- A robot leg turns to and fro on two of these, one above and one below, inside a body that is already closed. The part must go in and come out from outside, with a hand tool.
- Datum: end face of the leg's sleeve, 7 mm across, measured outward.
- The sleeve has a 4 mm bore, 4 mm deep, then an M3 thread for another 6.9 mm. The bore's mouth is countersunk to 4.6 mm, at 90 degrees.
- A ball bearing in the body plate, bore 6 mm, lies from 0.1 to 2.6 mm. The plate's outer face is at 2.6, and nothing may stand out beyond it.
- Load: up to 130 N across the axis, at the middle of the bearing. Of this, 44 N comes from standing and the rest from driving the leg against its stop.
- Dry lab, no regular maintenance. 24 a year.

Since the leg slides in sideways between fixed plates, the axle has to be a short screw fitted through the bearing. The journal is 6 mm and 2.6 mm long, so it fills the bearing and ends flush with the plate.

A thread alone would not centre the leg. Behind the journal there is a pilot of 3.98 mm, 2.5 mm long, in the sleeve's 4 mm bore, and the journal's shoulder seats on the sleeve's face. The M3 thread is 6.5 mm long and engages over 5 mm.

The load acts 1.35 mm from the shoulder: 130 × 1.35 = 176 N mm, or about 28 MPa in the pilot. Strength is no issue, so I choose 303 stainless, which turns cleanly and does not rust in the bearing.

Journal, pilot and thread are turned in one chucking, to run true. A 2.5 mm hexagon socket, 2 mm deep, is broached in the outer end.

The model, in build123d:

```python
"""Hip pin. Screwed through its bearing into a sleeve, with low-strength thread lock, once the leg has been slid into the closed body.

With both pins and the stop screw out, the leg slides out again.

z runs outward from the middle of the hip; the sleeve's end face lies at z = 20.9."""

from collections import namedtuple
from build123d import *

SHEET = 2
LEAD_IN = 0.3
SLIP = 0.02
BODY_GAP = 43
Bearing = namedtuple("Bearing", "name bore d flange_d flange_t inner_d outer_bore")
AXLE_BEARING = Bearing("Bearing", 6, 10, 11.2, 0.5, 7.2, 8.6)
AXLE_D = AXLE_BEARING.bore
AXLE_FLANGE = AXLE_BEARING.flange_t
AXLE_PLAY = 0.1
SLEEVE_END = BODY_GAP / 2 - AXLE_FLANGE - AXLE_PLAY
PILOT_HOLE = 4
PILOT_L = 2.5
PIN_THREAD_L = 6.5
PIN_KEY = 2.5
PIN_KEY_L = 2
HIP_PIN = [(3, SLEEVE_END - PILOT_L - PIN_THREAD_L, SLEEVE_END - PILOT_L), (PILOT_HOLE - SLIP, SLEEVE_END - PILOT_L, SLEEVE_END), (AXLE_D, SLEEVE_END, BODY_GAP / 2 + SHEET)]


def outline(steps):
    """The (radius, z) corners of a stepped piece, with a lead-in on each outer corner that stands out by more than twice LEAD_IN. The pilot's stays sharp."""
    points = []
    for k, (d, start, end) in enumerate(steps):
        r = d / 2
        before, after = (steps[j][0] / 2 if 0 <= j < len(steps) else 0 for j in (k - 1, k + 1))
        lead = [min(LEAD_IN, (end - start) / 4) if r - other > 2 * LEAD_IN else 0 for other in (before, after)]
        points += [(r - lead[0], start), (r, start + lead[0]), (r, end - lead[1]), (r - lead[1], end)]
    return list(dict.fromkeys(points))


def section(steps, bore=0):
    """Half the section of a stepped piece, to revolve about z."""
    start, end, r = steps[0][1], steps[-1][2], bore / 2
    inside = [(r + LEAD_IN, end), (r, end - LEAD_IN), (r, start + LEAD_IN), (r + LEAD_IN, start)] if bore else [(0, end), (0, start)]
    with BuildSketch(Plane.XZ) as half:
        Polygon(*outline(steps), *inside, align=None)
    return half.sketch


with BuildPart() as pin:
    revolve(section(HIP_PIN), Axis.Z)
    with BuildSketch(Plane.XY.offset(HIP_PIN[-1][2])):
        RegularPolygon(PIN_KEY / 2, 6, major_radius=False)
    extrude(amount=-PIN_KEY_L, mode=Mode.SUBTRACT)

result = pin.part
```
